In a camera gimbal, a motor tilts the camera from one side and a ball bearing supports the other. On the bearing side, two plates, one on each face of a 28 mm stack, tie the bearing's housing to the arm tube's clamps. That side is too light, so these plates must also serve as ballast.

Distances run from the tilt axis along the tube, with the screws 14.5 each side of the tube's centre line:

- Housing: two M3 bolts at 24. The housing's block is 38 wide and starts at 16.5.
- Tube clamps: M3 bolts at 39 and at 62. The outer clamp ends at 65.
- Mass: at least 25 g each.
- A flange of 20 radius turns 2.5 in front of the stack's face, so the plate must be thinner than that.
- Load: 19 N in the plate's plane, at the tilt axis, in a hard landing.
- 240 a year, outdoors.

Strength asks for very little here: 19 N at the axis stresses a pair of plates this wide by about 1 MPa. The mass decides the material. At 2 mm thick, which leaves 0.5 mm to the turning flange, a laminate plate of this outline would weigh about 5 g. In 304 stainless it weighs 30 g and meets the ballast figure with no added weights.

The outline is a plain rectangle of 50.5 x 38 mm with 3 mm corners. It starts flush with the housing's block at 16.5 mm, matches its width, and ends at 67 mm, just past the outer clamp. Lightening holes would defeat the purpose, so the only openings are six 3.2 mm bolt holes.

A laser cuts outline and holes in one pass, with no bends and no tooling. The shape is symmetrical about the tube, so it fits either face of the stack.

The part in build123d (millimetres):

```python
"""Idler plate."""

from build123d import *

SHEET = 2
CLEAR = {2: 2.2, 2.5: 2.7, 3: 3.2, 4: 4.3}
TUBE_CLAMP_W = 36
TUBE_CLAMP_BOLT = 14.5
DRIVE_CLAMPS = (39, 62)
WEIGHT_X = 24
WEIGHT_W = 15
CUT = Mode.SUBTRACT


def holes(points, diameter):
    """Round holes in the sketch being drawn."""
    with Locations(*points):
        Circle(diameter / 2, mode=CUT)


DRIVE_CLAMP_BOLTS = [(x, side * TUBE_CLAMP_BOLT) for x in DRIVE_CLAMPS for side in (-1, 1)]
IDLER_BOLTS = [(WEIGHT_X, side * TUBE_CLAMP_BOLT) for side in (-1, 1)]
PLATE_END, PLATE_W = DRIVE_CLAMPS[1] + 5, TUBE_CLAMP_W + 2

start = WEIGHT_X - WEIGHT_W / 2
with BuildPart() as part:
    with BuildSketch():
        with Locations((start, 0)):
            RectangleRounded(PLATE_END - start, PLATE_W, 3, align=(Align.MIN, Align.CENTER))
        holes(IDLER_BOLTS + DRIVE_CLAMP_BOLTS, CLEAR[3])
    extrude(amount=SHEET)

result = part.part
```
